- Hangs a toy robot's leg on its crank. Datum: the crankshaft's axis and the toy's middle plane, in mm.
- Crank pin: 4.4 across, on a circle of 2.8 radius, free from 19.8 to 23.1 out from the middle.
- Fixed guide post: 4.5 across, 20 above the axis, over the same length. A round shoulder 7.4 across ends at 19.8.
- A screw head 6 across and 1 thick closes the pin, and another the post, at 23.1.
- The piece turns on the crank pin and is steered by the post, so it rises and falls by 5.6 and rocks 8 degrees each way.
- Leg: its head is 8 thick fore and aft, 7.4 wide and 4.6 high, and swings sideways on a 2 mm steel pin 12 long with one end knurled to 2.15, 24 above the axis and 32.6 out.
- An arm's hub passes 31.4 above the axis; stay below it.
- Loads from a child: 66.8 N down the leg, or up to 153 N inward at the hip pin when the foot is pulled outward.
- 400,000 a year, at 67 cycles a minute.

Two motions meet here, so the piece is a flat plate for the crank and a fork for the leg. The plate is 2.8 mm thick, with a 4.6 mm eye for the crank pin. Its slot for the post is 4.7 mm wide and 11 mm long: the post's 4.5 mm and the 5.6 mm stroke need 10.1. The post's shoulder is wider than the slot, so the plate glides on it without falling in.

The leg hangs 9.8 mm outside the plate, which gives 66.8 × 9.8 = 655 N mm at the fork's root. Two ears, 1.9 mm thick and some 24 mm deep there, carry that at about 2 MPa. They taper toward the leg, and a roof joins them above its head. The inward push of 153 N runs through ears and plate into the post's shoulder.

Moulded acetal slides on post and pin with a little grease. The holes for the hip pin are 1.95 mm, a press, so the leg turns on the pin and the pin stays put.

The part in FreeCAD (millimetres):

```python
"""Leg carrier. Drawn at mid-stroke, with its eye on the crankshaft's axis, which lies 58 above the origin.
x points out from the toy's middle plane, y to its back and z up."""

import math
import FreeCAD as App
import Part
from FreeCAD import Vector

PIVOT_BORE = 4.6
PIN_PRESS = 1.95
CRANK_AT = (0, 58)
THROW = 2.8
GUIDE_RISE = 20
CARRIER_X = (20, 22.8)
HIP_X, HIP_Z = 32.6, 82
STRUT_T = 8
HIP_PIN_L = 12
STRUT_HEAD = (7.4, 4.6)
HIP_ROOF = (2.8, 4)


def tan(degrees):
    return math.tan(math.radians(degrees))


def level(axis, h):
    """The placement of an outline across an axis: (y, z) across X, (x, z) across Y."""
    if axis == "X":
        return App.Placement(Vector(h, 0, 0), App.Rotation(Vector(1, 1, 1), 120))
    return App.Placement(Vector(0, h, 0), App.Rotation(Vector(1, 0, 0), 90))


def whole(half):
    return half + [(-u, v, r) for u, v, r in reversed(half)]


def obround(u, v, w, h):
    r = min(w, h) / 2 - 0.1
    return [(u - w / 2, v - h / 2, r), (u + w / 2, v - h / 2, r), (u + w / 2, v + h / 2, r), (u - w / 2, v + h / 2, r)]


def turning(points):
    return math.copysign(1, sum(a[0] * b[1] - b[0] * a[1] for a, b in zip(points, points[1:] + points[:1])))


def figure(points, grow=0):
    """The wire of an outline of (u, v, corner radius), grown all round."""
    way, corners = turning(points), []
    for a, b, c in zip(points[-1:] + points[:-1], points, points[1:] + points[:1]):
        before = Vector(b[0] - a[0], b[1] - a[1], 0).normalize()
        after = Vector(c[0] - b[0], c[1] - b[1], 0).normalize()
        turn = math.atan2(before.cross(after).z, before.dot(after))
        at = Vector(b[0], b[1], 0) + (before + after).cross(Vector(0, 0, way)) * (grow / (1 + before.dot(after)))
        if b[2]:
            r = max(b[2] + grow * math.copysign(1, turn * way), 0.1)
            reach = r * math.tan(abs(turn) / 2)
            middle = at + (after - before).normalize() * (r * (1 / math.cos(turn / 2) - 1))
            corners.append((at - before * reach, middle, at + after * reach))
        else:
            corners.append((at,))
    edges = []
    for corner, following in zip(corners, corners[1:] + corners[:1]):
        if len(corner) > 1:
            edges.append(Part.Arc(*corner).toShape())
        edges.append(Part.LineSegment(corner[-1], following[0]).toShape())
    return Part.Wire(edges)


def prism(axis, points, h0, h1, draft=0, grow=0):
    """An outline extruded along an axis from h0, narrowing toward h1 by its draft."""
    foot = figure(points, grow)
    foot.Placement = level(axis, h0)
    if draft:
        head = figure(points, grow - abs(h1 - h0) * tan(draft))
        head.Placement = level(axis, h1)
        return Part.makeLoft([foot, head], True, True)
    return Part.Face(foot).extrude(level(axis, h1).Base - level(axis, h0).Base)


GUIDE_AT = (CRANK_AT[0], CRANK_AT[1] + GUIDE_RISE)

x0, x1 = CARRIER_X
ear0, ear1 = STRUT_T / 2 + 0.2, HIP_PIN_L / 2
under, top = (HIP_Z + h for h in HIP_ROOF)
end, root = HIP_X + STRUT_HEAD[0] / 2 + 0.2, CRANK_AT[1] + 4
plate = whole([(ear1, top, 1.5), (ear1, root - 1, 3), (4.2, CRANK_AT[1] - 4.2, 4.1)])
channel = whole([(ear1, top, 1.5), (ear1, root, 0), (ear0 - 0.12, root, 0), (ear0 - 0.12, under, 0)])
side = [(x1, top, 0), (x1, root + 0.5, 0), (HIP_X - 4, HIP_Z - 6, 8), (end, HIP_Z - 3, 3), (end, top, 0)]

fork = prism("X", channel, x1, end, 0.5).common(prism("Y", side, -ear1, ear1, grow=0.01))
carrier = prism("X", plate, x0, x1).fuse(fork).removeSplitter()

pivot = Part.makeCylinder(PIVOT_BORE / 2, x1 - x0, Vector(x0, *CRANK_AT), Vector(1, 0, 0))
guide = prism("X", obround(*GUIDE_AT, PIVOT_BORE + 0.1, PIVOT_BORE + 2 * THROW + 0.8), x0, x1)
hip_core = Part.makeCylinder(PIN_PRESS / 2, HIP_PIN_L * 1.5, Vector(HIP_X, -HIP_PIN_L / 2, HIP_Z), Vector(0, 1, 0))
carrier = carrier.cut(pivot).cut(guide).cut(hip_core)

result = carrier.removeSplitter()
Part.show(result)
```
